- Keeps pool water and sand off the pins of a charge socket under a cleaner's sealed housing. The socket itself is watertight.
- The owner pulls it out by hand before each charge, and it must not get lost.
- Datum: the socket's axis, z = 0 on its face, +z into the socket. The mouth is 8.5 mm across and the flange 18 mm.
- Two 1.5 mm pins, 4 mm apart, begin at z = 3. A key in the wall begins at z = 5.
- The housing's floor is at z = 3. On it, 22 mm from the axis, stands a fixed sleeve, 4 mm across and 3.5 mm long, under a screw head of 5.5 mm.
- Nothing may reach below z = -3.5.
- Chlorine, salt, sun; 30,000 a year.

Plug, strap and pull tab are one piece of silicone, which stays soft in chlorine and sun and seals by its own squeeze.

The plug tapers from 9.1 mm at its root to about 8.6 mm at its tip, so it needs only a slight squeeze to start in the 8.5 mm mouth and tightens as it goes in. It is 4.5 mm long and stops 0.5 mm before the key, so it fits at any angle. A 6 mm hollow in its end clears the pins, which it overlaps by 1.5 mm.

The strap is 9 mm wide and 1.5 mm thick. On one side it runs 14 mm past the axis as a tab for the fingers. On the other it ends in an eye, thickened to reach the housing's floor. The rubber under the screw head is 3.4 mm against a sleeve of 3.5 mm, so the strap can swing aside when the plug is out. A pocket sinks the head partly into the eye.

The model, in CadQuery:

```python
"""Port cap. Plugs the charge port; its strap runs along x to an eye, which turns on a sleeve under a screw's head"""

import math
import cadquery as cq

SMALL_HEAD = 5.5
POD_Z = 15.5
PORT_FLANGE = 18
PORT_FLANGE_T = 3
PORT_MOUTH = 8.5
PORT_PIN, PORT_PIN_Y = 1.5, 2  # two pins and a key: only the cleaner's own charger fits
TETHER = 22
PORT_CAP_T = 1.5
SLEEVE = 4
SLEEVE_L = 3.5


def slope(degrees):
    return math.tan(math.radians(degrees))


def post(d, z0, z1, at=(0, 0), draft=0):
    """A boss or cored hole, d across at z0, drawn to z1 with draft."""
    height = abs(z1 - z0)
    base = cq.Vector(*at, z0)
    direction = cq.Vector(0, 0, math.copysign(1, z1 - z0))
    if not draft:
        return cq.Workplane(obj=cq.Solid.makeCylinder(d / 2, height, base, direction))
    return cq.Workplane(obj=cq.Solid.makeCone(d / 2, d / 2 - height * slope(draft), height, base, direction))


PORT_FACE = POD_Z - PORT_FLANGE_T
TETHER_Z = POD_Z - SLEEVE_L

strap = cq.Workplane("XY").center(TETHER / 2 - 4.5, 0).slot2D(TETHER + 19, 9).extrude(-PORT_CAP_T)

cap = (
    cq.Workplane("XY")
    .circle(PORT_FLANGE / 2 - 1)
    .extrude(-PORT_CAP_T)
    .union(strap)
    .union(post(8.6, 0, POD_Z - PORT_FACE - 0.1, (TETHER, 0), 2))
    .cut(post(SLEEVE + 0.1, -PORT_CAP_T, SLEEVE_L, (TETHER, 0)))
    .cut(post(SMALL_HEAD + 0.4, TETHER_Z - PORT_FACE, -PORT_CAP_T, (TETHER, 0), -2))
    .union(post(PORT_MOUTH + 0.6, 0, 4.5, draft=3))
    .cut(post(2 * PORT_PIN_Y + PORT_PIN + 0.5, 4.5, 0, draft=1))
)

result = cap
```
